This plate carries one wheel drive of a four-wheeled vehicle; we need 800 a year, for left and right corners. The datum is the axle, with the plate's inner face as reference.

- Above: a 40 mm wide frame tube, its underside 95 mm over the axle, to weld to.
- Inside: two 4 mm gussets square to the plate, centred 78 mm from the axle toward the vehicle's middle and 126 mm toward its end.
- The wheel's bearing housing comes from inside: a 68 mm barrel and a 118 mm flange, held by four M10 on a 96 mm circle, at 0, 90, 180 and 270 degrees.
- Four M8 screws with 13 mm heads, on an 85 mm circle at 45 degrees, must come out outward while the housing stays.

The wheel loads it with 1,825 N, 149 mm outboard, with 1,290 N sideways at the floor. A kerb adds 4.4 kN lengthwise. The axle is 165 mm up, and 80 mm must stay clear below.

Everything here lies in one plane, so this is a flat laser-cut plate. Turned over, it serves the other hand.

It runs from 80 mm on one side of the axle to 128 mm on the other, which takes both gussets flush with its ends. It reaches 95 mm up to the tube and 60 mm down. That just backs the 59 mm radius of the flange and leaves 105 mm above the floor.

The bore is 69 mm, a half millimetre clear all round the barrel. Four 11 mm holes take the M10 screws. Two crossed slots, 16 mm wide, open the bore into four notches, through which the M8 heads pass.

The wheel's overhang and side force make about 485 N m. The kerb's 4.4 kN, on the same 149 mm, adds 656 N m about the upright axis, which makes 816 N m together. If the flange tips on its edge, the farthest M10 has a lever of 59 + 48 x 656 / 816 = 98 mm. Even alone it sees 816 / 0.098 = 8.3 kN, which it holds easily. The plate is 8 mm S355, as it takes the kerb's knock.

The part in build123d (millimetres):

```python
"""Drive plate. It hangs under the frame tube; the origin is on the axle at mid-thickness, 4 mm from the inner face, x points to the vehicle's end and y up."""

import math
from build123d import *

TYRE_D = 330
AXLE_Z = TYRE_D / 2
TUBE = 40
FRAME_TOP = 300
WEB_T, BRACKET_DROP, BRACKET_TOP = 8, 60, FRAME_TOP - TUBE - AXLE_Z
BRACKET_IN, BRACKET_OUT = 80, 128  # a drive plate's ends, from the axle toward the middle and toward the end
CLEAR = {3: 3.4, 4: 4.5, 5: 5.5, 6: 6.6, 8: 9, 10: 11}  # clearance holes
GEAR_PCD = 85
FLANGE_PCD = 96
BARREL_D = 68
COUNTERBORE_D = 14
SCREW_WAY = COUNTERBORE_D + 2  # notches in the drive plate, through which the M8 screws come out


def circle_of(pcd, start=0):
    return [(pcd / 2 * math.cos(math.radians(a)), pcd / 2 * math.sin(math.radians(a))) for a in range(start, 360, 90)]


with BuildPart() as plate:
    with BuildSketch():
        with Locations((-BRACKET_IN, -BRACKET_DROP)):
            Rectangle(BRACKET_IN + BRACKET_OUT, BRACKET_DROP + BRACKET_TOP, align=Align.MIN)
        Circle(BARREL_D / 2 + 0.5, mode=Mode.SUBTRACT)
        with Locations(*circle_of(FLANGE_PCD)):
            Circle(CLEAR[10] / 2, mode=Mode.SUBTRACT)
        for turn in (45, 135):
            SlotCenterToCenter(GEAR_PCD, SCREW_WAY, rotation=turn, mode=Mode.SUBTRACT)
    extrude(amount=WEB_T / 2, both=True)

result = plate.part
```
